Background: an 80 mm scroll chuck has to run true on a motor-driven spindle. The adapter joins the two. Heights are from the front face of the bearing's inner ring.

Requirements:
- Press on the inner ring, 35 mm bore, touching it only up to 41 mm diameter.
- Take the spindle's journal, 34.99 mm, which ends at 16.5 mm. It has an M8 thread on the axis, 12 mm deep, and a 4 mm pin 11 mm off the axis, standing 5 mm out.
- Turn freely in a fixed cap with a 52 mm hole, 4 mm high, with screw heads up to 6.4 mm; keep dust from the bearing's seal.
- Carry the chuck: 80 mm across, recess 55 × 3.5 mm, three M6 threads on a 66 mm circle, 14 mm deep, bore 16 mm.
- Come off the spindle with the chuck still on, worked through that bore.
- Bear 30 N m of tilting moment and 2.3 N m of torque.
- 2,000 a year.

True running comes from the socket and the land that meets the ring, and from the spigot and the disc's front that meet the chuck. The socket and land are turned in one chucking, in 6061; the piece is then held by them to turn the other two, true to them within 0.02 mm. The socket and land are masked when the piece is clear anodised.

The socket is 35 mm, 17 mm deep. That is 0.5 mm more than the journal's reach past the ring, so an M8 screw pulls the 41 mm land onto the ring. The screw's 13 mm head passes the chuck's bore. It rests on a 9.5 mm floor, and an M8 × 20 gets 10 mm of thread. At 10 N m it pulls 10 / (0.2 × 0.008) = 6.2 kN, and the land starts to gape only at about 6,200 × 0.009 = 56 N m. The pin's hole is 4.3 mm, as friction carries the torque.

The hub is 51 mm across, leaving a 0.5 mm dust gap in the cap. It holds the 80 mm disc 12.5 mm up, clear of the cap's screws.

The disc is 11 mm thick. Three counterbored holes take M6 screws from behind, and a 3 mm high spigot, 54.98 mm across, centres the chuck.

The model, in CadQuery:

```python
"""Chuck adapter. The land that bears on the inner ring on z = 0, drive pin at -y."""

import cadquery as cq

CLEAR = {3: 3.4, 6: 6.6, 8: 8.4}
CBORE_D, CBORE_DEEP = 11, 6.5  # for ISO 4762 M6
EDGE = 0.5  # chamfer of edges and mouths
FRONT = 40
CAP_SUNK = 2.5
BEARING_BORE = 35
BEARING_W = 10
INNER_LAND, OUTER_LAND = 41, 52  # what clamps a ring ends at these diameters
BEARING_Z = FRONT - CAP_SUNK - BEARING_W
FIT = 0.02  # comes off the spigot's diameter
FLANGE_T = 3
SPINDLE_L = 29.5
SPINDLE_Z = BEARING_Z - FLANGE_T  # the spindle's rear end
NOSE_SCREW = 8
DRIVE_PIN_R, DRIVE_HOLE = 11, 4.3
ADAPTER_Z = BEARING_Z + BEARING_W
HUB_D, HUB_L, LAND_H = OUTER_LAND - 1, 12.5, 1  # runs close in the cap's hole and keeps dust off the seal
SOCKET_DEEP = SPINDLE_Z + SPINDLE_L + 0.5 - ADAPTER_Z  # clear of the spindle's end, so that the nose screw clamps the inner ring
DISC_T, SPIGOT_D, SPIGOT_H, CHUCK_PCD = 11, 55, 3, 66
CHUCK_D = 80
CHUCK_TURN = 36

disc = cq.Workplane("XY", origin=(0, 0, HUB_L)).circle(CHUCK_D / 2).extrude(DISC_T).faces("|Z").chamfer(EDGE)
hub = cq.Workplane("XY", origin=(0, 0, LAND_H)).circle(HUB_D / 2).extrude(HUB_L).faces("<Z").chamfer(EDGE)
spigot = (
    cq.Workplane("XY", origin=(0, 0, HUB_L + DISC_T))
    .circle((SPIGOT_D - FIT) / 2)
    .extrude(SPIGOT_H)
    .faces(">Z")
    .chamfer(EDGE)
)
land = cq.Workplane("XY").circle(INNER_LAND / 2).extrude(LAND_H)
socket = cq.Workplane("XY").circle(BEARING_BORE / 2).extrude(SOCKET_DEEP)
counterbores = (
    cq.Workplane("XY", origin=(0, 0, HUB_L))
    .polarArray(CHUCK_PCD / 2, CHUCK_TURN, 360, 3)
    .circle(CBORE_D / 2)
    .extrude(CBORE_DEEP)
)

adapter = (
    disc.union(hub)
    .union(spigot)
    .union(land)
    .cut(socket)
    .faces("<Z")
    .edges(cq.selectors.RadiusNthSelector(0))
    .chamfer(EDGE)
)
adapter = (
    adapter.cut(counterbores)
    .faces(">Z")
    .workplane(origin=(0, 0, 0))
    .hole(CLEAR[NOSE_SCREW])
    .pushPoints([(0, -DRIVE_PIN_R)])
    .hole(DRIVE_HOLE)
    .polarArray(CHUCK_PCD / 2, CHUCK_TURN, 360, 3)
    .hole(CLEAR[6])
)

result = adapter
```
